A drone's leg is raised by two parallel links, one on each side of an aluminium socket. Only one of them is driven. This part joins both links to the socket and makes the second follow the first.

From the socket's middle, along the part's axis:
- socket: bore 6.00 mm, from −15.9 to +15.9; it turns on the part;
- a 1.6 mm washer on each side;
- links: 5 mm thick, from 17.6 to 22.6 on each side, bore 6 mm. Each has an M3 set screw at mid-thickness, and both screws point the same way.

A hard landing puts 400 N into each link, square to the axis. The joint swings slowly, two strokes a flight, in meltwater and without regular greasing. Nothing may stand out beyond the links. 80 a year.

The links must stay parallel, so the part has to be one stiff shaft with a positive seat for each set screw.

It is stainless steel 303, faced and chamfered from drawn bar to 45.2 mm, flush with the links' outer faces. The journal is ground to 5.95 mm, which gives 0.05 mm of play in the socket.

Each end has a flat about 0.5 mm deep and 4.5 mm long. Both are milled in one set-up, so they face the same way, and the set screws bear on them and hold the links in line. The flats start 0.5 mm inside the links, so the socket runs on full round shaft.

The link's middle is 4.2 mm outside the socket. At 400 N the shaft bends with 1680 N mm: 81 MPa at full diameter, well within this steel. In the socket the pressure is about 4 MPa.

CAD program (FreeCAD, mm):

```python
"""Link shaft. Turns in the leg's socket and makes the two links one, so that the second link follows the driven one."""

import FreeCAD as App
import Part
from FreeCAD import Vector

BUSH_T = 1
FORK_IN = 17
KNUCKLE = FORK_IN - BUSH_T - 0.1  # half width of the leg's socket
WASHER_T = 1.6
LINK_T = 5
GEAR_SHAFT = 6
GEAR_FLAT = 5.5
LINK_JOURNAL = GEAR_SHAFT - 0.05
LINK_Y = KNUCKLE + WASHER_T + 0.1


def both(half):
    return -half, half


def block(x, y, z):
    """A box between three pairs of limits."""
    size = [abs(b - a) for a, b in (x, y, z)]
    return Part.makeBox(*size, Vector(min(x), min(y), min(z)))


def turned(profile):
    """Revolves (diameter, z) corners about z."""
    points = [Vector(diameter / 2, 0, z) for diameter, z in profile]
    face = Part.Face(Part.makePolygon(points + points[:1]))
    return face.revolve(Vector(0, 0, 0), Vector(0, 0, 1), 360)


LINK_SHAFT_HALF = LINK_Y + LINK_T

d, half = LINK_JOURNAL, LINK_SHAFT_HALF
shaft = turned([(0, -half), (d - 0.6, -half), (d, 0.3 - half), (d, half - 0.3), (d - 0.6, half), (0, half)])
for side in (-1, 1):
    shaft = shaft.cut(block((-GEAR_SHAFT, GEAR_SHAFT / 2 - GEAR_FLAT), both(GEAR_SHAFT), (side * (LINK_Y + 0.5), side * half)))

result = shaft
Part.show(result)
```
